A drone's radio receiver, 14 x 5.3 x 20 mm, and its 1.1 mm antenna wire must stand clear above the other boards. The place for them is on top of the rear arm, a bar 9 mm wide and 9.5 mm deep.

Measure rearward from the end of the hub's top plate, which stands 4 mm above the arm, and up from the arm's top. A six-sided opening runs through the arm, centred 8.5 mm back, 6 mm wide and 7.2 mm long. Rotor blades sweep everything from 15.5 mm back, starting 19 mm up. The controller board ends 12.5 mm ahead at 29 mm up, with a USB socket 11.5 mm right of centre that must stay usable. Nothing may drift into the blades. Thirty are needed each year.

Only 15.5 mm lies between the hub and the blades, so position matters more than strength. The foot straddles the arm with 1.6 mm cheeks, and a spigot drops 2.5 mm into the six-sided opening and stops it sliding back. One screw comes up through the same opening into a brass insert.

At blade height the shank is 8.5 x 6.5 mm and leans 4.5° forward, which leaves 10 mm to the blade tips. Above 44 mm it tapers to 4.4 mm square at 115 mm.

The receiver is tied to the front face, flush with the mast's right side to keep away from the USB socket. A small ledge backs its overhanging left side. The antenna enters a 2 mm bore behind the receiver's top. Foot, shank and taper share one flat front, so the mast prints lying on it in PETG, with the beads along its length.

The model, in CadQuery:

```python
"""Mast. Its foot stands against the top plate's tip and its spigot against the back of a cell (the six-sided opening in the arm), which keeps it 10 from the rear blades.

It is drawn upright: y runs rearward from its flat front, z up its length, and x to the right, looking rearward. In place it leans 4.5 degrees forward about
its origin, which lies on the arm's top, 0.5 behind the plate's end. Values named _R are measured along the arm, where the plate ends at 65."""

import math

import cadquery as cq

INSERT_D, INSERT_LENGTH = 4.0, 4.0
LEAD_IN = 0.4
SLIP = 0.15  # each side, of the arm in the saddle and of the spigot in its cell
OUTER_BOLT_R = 60.0
STRUT_WIDTH = 9.0
CELL_PITCH = 13.5
CELL_APOTHEM = 3.2
CELL_CORNER = 0.6
STRUT_WALL = 1.5
CELL_HALF = STRUT_WIDTH / 2 - STRUT_WALL
TOP_TIP_R = 65.0
MAST_LEAN, MAST_LENGTH, MAST_TAPER_FROM = 4.5, 115.0, 44.0
MAST_WIDTH, MAST_DEPTH, MAST_TIP, MAST_BORE = 8.5, 6.5, 4.4, 2.0
MAST_R, MAST_CELL_R, MAST_BOLT_R = TOP_TIP_R + 0.5, OUTER_BOLT_R + CELL_PITCH, 71.8  # its front face, the cell it stands in and its screw
MAST_FOOT, MAST_CHEEK, MAST_SADDLE, MAST_SPIGOT, MAST_LEDGE = 11.5, 1.6, 4.0, 2.5, 2.5
RECEIVER = (14.0, 5.3, 20.0)
RECEIVER_Z = 33.0
RECEIVER_TIE_Z = 36.0
RECEIVER_TOP = RECEIVER_Z + RECEIVER[2]
RECEIVER_X = (MAST_WIDTH - RECEIVER[0]) / 2  # flush with the mast's right side, which leaves room for the controller's USB plug


def both_sides(half):
    """The corners of a right half, followed by their mirror images."""
    return half + [(-x, y) for x, y in reversed(half) if x]


def level(body):
    """Tilts a body drawn square to the arm into the mast's frame."""
    return body.rotate((0, 0, 0), (1, 0, 0), -MAST_LEAN)


bore_y, bolt_y = MAST_TIP / 2, MAST_BOLT_R - MAST_R
foot_width = STRUT_WIDTH + 2 * (SLIP + MAST_CHEEK)
slot_width = STRUT_WIDTH + 2 * SLIP

# a hexagon with corners to the front and rear, cut narrower at its sides
spigot_half = CELL_HALF - SLIP
spigot_tip = (CELL_APOTHEM - SLIP) / math.cos(math.radians(30))
spigot_shoulder = spigot_tip - spigot_half * math.tan(math.radians(30))
spigot = (
    cq.Workplane("XY", origin=(0, MAST_CELL_R - MAST_R, -MAST_SPIGOT))
    .polyline(both_sides([(0, -spigot_tip), (spigot_half, -spigot_shoulder), (spigot_half, spigot_shoulder), (0, spigot_tip)]))
    .close()
    .extrude(MAST_SPIGOT)
    .edges("|Z")
    .fillet(CELL_CORNER)
    .faces("<Z")
    .chamfer(LEAD_IN)
)
# its front slopes away from the insert, so that it prints without support
spigot = spigot.cut(
    cq.Workplane("XY", origin=(0, -CELL_PITCH, 0))
    .box(2 * STRUT_WIDTH, 2 * CELL_PITCH, 2 * CELL_PITCH)
    .rotate((0, 0, 0), (1, 0, 0), 45)
    .translate((0, bolt_y + INSERT_D / 2 + 0.1, 0))
)

# foot, shank and taper share one flat front
sections = []
for z, width, depth in ((-2 * MAST_SADDLE, foot_width, MAST_FOOT), (8, foot_width, MAST_FOOT), (16, MAST_WIDTH, MAST_DEPTH),
                        (MAST_TAPER_FROM, MAST_WIDTH, MAST_DEPTH), (MAST_LENGTH, MAST_TIP, MAST_TIP)):
    corners = both_sides([(width / 2 - 0.5, 0), (width / 2, 0.5), (width / 2, depth - 0.5), (width / 2 - 0.5, depth)])
    sections.append(cq.Wire.makePolygon([cq.Vector(x, y, z) for x, y in corners], close=True))
mast = cq.Workplane(obj=cq.Solid.makeLoft(sections, True))

# a ledge backs the receiver's left side
ledge_width = RECEIVER[0] / 2 - RECEIVER_X
mast = mast.union(
    cq.Workplane("XY", origin=(-ledge_width, 0, RECEIVER_TIE_Z))
    .box(ledge_width, MAST_LEDGE, 2 * (RECEIVER_TIE_Z - RECEIVER_Z), centered=(False, False, True))
)

# saddle over the rear arm, with the spigot and an insert for the screw that comes up through the same cell
saddle = (
    cq.Workplane("XZ")
    .polyline(both_sides([
        (foot_width, -4 * MAST_SADDLE),
        (foot_width, -MAST_SADDLE),
        (slot_width / 2 + LEAD_IN, -MAST_SADDLE),
        (slot_width / 2, -MAST_SADDLE + LEAD_IN),
        (slot_width / 2, 0),
    ]))
    .close()
    .extrude(2 * MAST_FOOT, both=True)
)
screw_hole = cq.Workplane("XY", origin=(0, bolt_y, 0)).circle(INSERT_D / 2).extrude(2 * INSERT_LENGTH - 1)
mast = mast.cut(level(saddle)).cut(level(screw_hole)).union(level(spigot))

# antenna bore, and its mouth behind the receiver's top
mast = mast.cut(cq.Workplane("XY", origin=(0, bore_y, RECEIVER_TOP)).circle(MAST_BORE / 2).extrude(MAST_LENGTH))
mast = mast.cut(
    cq.Workplane("XY", origin=(0, bore_y + MAST_BORE / 2 + 0.2 - MAST_DEPTH, RECEIVER_TOP + 2 - 10))
    .box(MAST_BORE + 0.4, MAST_DEPTH, 10, centered=(True, False, False))
)

result = mast
```
